On a small robot wheel's axle, this part keeps the wheel hub at its distance from the left bearing.

Requirements:
- Hub face to bearing face: 7.0 mm. The hub's end is 14 mm across.
- The bearing's inner ring is 12.5 mm outside; only that ring may be touched.
- The axle is 8 mm over its rounded corners and is pushed through after the wheel is in place.
- The part passes through a 13.5 mm hole in the fixed fork and turns with the axle at up to 1,150 rpm.
- End screws clamp the whole stack with about 2 kN, and a side knock adds 150 N.
- 100 a year.

It has to carry 2 kN along the axle while turning in a fixed hole, so it is a plain tube with square ends. The outside is 12.5 mm, the same as the bearing's inner ring: that gives the widest seat that stays off the outer ring, and leaves 0.5 mm all round in the fork's 13.5 mm hole.

An 8.1 mm bore slides over the axle, and a 0.3 mm chamfer at each end helps the axle in. Between the chamfer and the outside 63 mm² of end face remain. Clamp and knock together make 2,150 / 63 = 34 MPa, low for 6061, so steel would only add weight.

The 7.0 mm length places the wheel, so both ends are faced square on the lathe. There is nothing to fasten, because the clamped stack holds the tube and turns it with the axle.

The model, in FreeCAD:

```python
"""Wheel spacer."""

import FreeCAD as App
import Part
from FreeCAD import Vector

BREAK = 0.3  # edge break and lead-in
SHAFT_D = 8
AXLE_W = 7
AXLE_LAND = 12.5
FORK_LEFT = -26.2
AXLE_PROUD = 1.5
X_AXLE_LEFT = FORK_LEFT - AXLE_PROUD + AXLE_W  # the left bearing's inner face
HUB_L = 27.4
SPACER_BORE = SHAFT_D + 0.1
WHEEL_SPACER = (SPACER_BORE, AXLE_LAND, -HUB_L / 2 - X_AXLE_LEFT)

bore, outside, length = WHEEL_SPACER

spacer = Part.makeCylinder(outside / 2, length)
spacer = spacer.cut(Part.makeCylinder(bore / 2, length + 2, Vector(0, 0, -1)))

# both ends of the bore
bore_edges = [
    e for e in spacer.Edges
    if isinstance(e.Curve, Part.Circle) and abs(e.Curve.Radius - bore / 2) < 1e-4
]
spacer = spacer.makeChamfer(BREAK, bore_edges)

result = spacer
Part.show(result)
```
